- Front and top skin of the right side housing on a floor-standing machine; 120 a year.
- Datum: machine centre (x), cabinet front (y), floor (z), in mm.
- It closes the gap between an inner jamb at x = 414 and the outer wall at x = 612.
- The hood beside it sets the outline: upright at y = 430 up to z = 897, then leaning to y = 466 at z = 1,268 with a 62 radius, then level. The rear wall starts at y = 1,188.
- A console deck meets the face at z = 768.
- Openings: 16 hole at x 482, z 783; 25 holes at x 536 and 567, z 938; sockets 9 × 16 at x 574 and 595, z 830.
- A screen arm has four M6 screws, ±32 and ±38 round x 550, z 1,133, with a 4 mm backing plate inside. Loads: 180 N down, 190 mm in front; or a 100 N push on the screen, 330 mm to the right of the arm.

Front and top are one strip of 2 mm DC01, 198 mm wide, laser cut flat with all its openings and then bent. A separate top would put a weld on the rounded shoulder, where it shows most and is hardest to grind.

The strip follows the hood's outline exactly, with the same 62 mm outer radius, so the two read as one surface. It fits between jamb and outer wall, and both long edges are welded. The lower end stops at z = 725, which is 43 mm below the console's deck and out of sight.

The arm's moment is 180 × 0.19 = 34 N m. Over screw rows 76 mm apart that is 450 N a row, or 225 N a screw. The push gives 33 N m over columns 64 mm apart, about 520 N a pair. The backing plate spreads this, so the skin need not be thicker than the rest of the housing.

The part in build123d (millimetres):

```python
"""Right shoulder."""

import math
from functools import cache
from itertools import product as combinations
from build123d import *

RIGHT = (1, 0, 0)
FRONT = (0, -1, 0)
REAR = (0, 1, 0)
CUT = Mode.SUBTRACT
STANDING = (Align.CENTER, Align.CENTER, Align.MIN)


def pm(half, middle=0):
    """The two places at half to each side of middle."""
    return middle - half, middle + half


def grid(xs, ys, zs):
    """All points of these coordinates, each a number or several."""
    return list(combinations(*(v if isinstance(v, (tuple, list)) else (v,) for v in (xs, ys, zs))))


CLEARANCE = {3: 3.4, 4: 4.5, 5: 5.5, 6: 6.6, 8: 9, 10: 11}
THICK = 2
HALF = 614
DEPTH = 1190  # 1220 with the console's nose
WELL = 412
FACE_Y = 430
CREASE_Z = 897
ROOF = 1268
SHOULDER = (466, ROOF, 62)
CASE_REAR = DEPTH - THICK
FACE_LEAN = math.degrees(math.atan2(SHOULDER[0] - FACE_Y, ROOF - CREASE_Z))
JAMB_Z = 725
GROMMET_X, GROMMET_Z, GROMMET_HOLE = 482, 783, 16
MONITOR_GROMMETS = ((536, 938), (567, 938))
VIDEO_HOLE = 25
USB_X, USB_Z = (574, 595), 830
MONITOR_Z = 1133
ARM_X = 550
ARM_BOLTS = grid(pm(32), pm(38), 0)


def rod(points, way, d, length, mode=Mode.ADD):
    with Locations(*[Location(Plane(p, z_dir=way)) for p in points]):
        Cylinder(d / 2, length, align=STANDING, mode=mode)


def drill(points, way, d, depth):
    rod(points, way, d, depth, CUT)


def clear(points, way, m, depth):
    drill(points, way, CLEARANCE[m], depth)


def slab(plane, w, h, r, t, at=((0, 0),), mode=Mode.ADD):
    """Rectangles with round corners on a plane, t thick along its normal."""
    with BuildSketch(plane) as outline:
        with Locations(*at):
            RectangleRounded(w, h, r)
    extrude(outline.sketch, t, mode=mode)


def trace(line, t, inset):
    """Draws a sheet's line with its bends, inset to the left, and gives its two ends. A third number is a bend's outer radius."""
    points = [Vector(p[:2]) for p in line]
    ways = [(b - a).normalized() for a, b in zip(points, points[1:])]
    lefts = [Vector(-w.Y, w.X) * inset for w in ways]
    start = last = points[0] + lefts[0]
    for k in range(1, len(points) - 1):
        turn = math.atan2(ways[k - 1].cross(ways[k]).Z, ways[k - 1].dot(ways[k]))
        radius = (line[k][2] if len(line[k]) > 2 else 2 * t) - t * (turn < 0)
        reach = radius * math.tan(abs(turn) / 2)
        a, b = points[k] - ways[k - 1] * reach + lefts[k - 1], points[k] + ways[k] * reach + lefts[k]
        if inset < radius or turn < 0:
            Line(last, a)
            TangentArc(a, b, tangent=ways[k - 1])
        else:  # further in than the bend's centre the line has a corner
            b = points[k] + (lefts[k - 1] + lefts[k]) / (1 + math.cos(turn))
            Line(last, b)
        last = b
    Line(last, points[-1] + lefts[-1])
    return start, points[-1] + lefts[-1]


def bent(plane, line, t, span, insets=None, mode=Mode.ADD):
    """Sheet of thickness t to the left of a line on a plane, over a span along the plane's normal."""
    with BuildSketch(plane.offset(min(span))) as section:
        with BuildLine():
            near, far = (trace(line, t, inset) for inset in insets or (0, t))
            Line(near[0], far[0])
            Line(near[1], far[1])
        make_face()
    extrude(section.sketch, abs(span[1] - span[0]), dir=plane.z_dir, mode=mode)


def on_plane(plane, points):
    return [tuple(plane.from_local_coords(p)) for p in points]


def leaning(x, z):
    """The leaning front of the housings and the shut hood at x, z; its normal points out."""
    return Plane((x, FACE_Y + (z - CREASE_Z) * math.tan(math.radians(FACE_LEAN)), z)).rotated((90 - FACE_LEAN, 0, 0))


XZ = Plane((0, 0, 0), RIGHT, FRONT)  # sketch x, z; its normal points to the front
HOUSING_LINE = [(CASE_REAR, ROOF), SHOULDER, (FACE_Y, CREASE_Z), (FACE_Y, JAMB_Z)]


def shoulder(side):
    """Front and top of a side housing."""
    with BuildPart() as skin:
        bent(Plane.YZ, HOUSING_LINE, THICK, (side * (WELL + THICK), side * (HALF - THICK)))
        drill([(side * GROMMET_X, FACE_Y, GROMMET_Z)], REAR, GROMMET_HOLE, THICK)
        if side > 0:
            inward = -leaning(0, 0).z_dir
            drill([leaning(*at).origin for at in MONITOR_GROMMETS], inward, VIDEO_HOLE, THICK)
            clear(on_plane(leaning(ARM_X, MONITOR_Z), ARM_BOLTS), inward, 6, THICK)
            slab(XZ.offset(-FACE_Y), 9, 16, 1, -THICK, [(x, USB_Z) for x in USB_X], CUT)
    return skin.part


@cache
def make_right_shoulder():
    return shoulder(1)


result = make_right_shoulder()
```
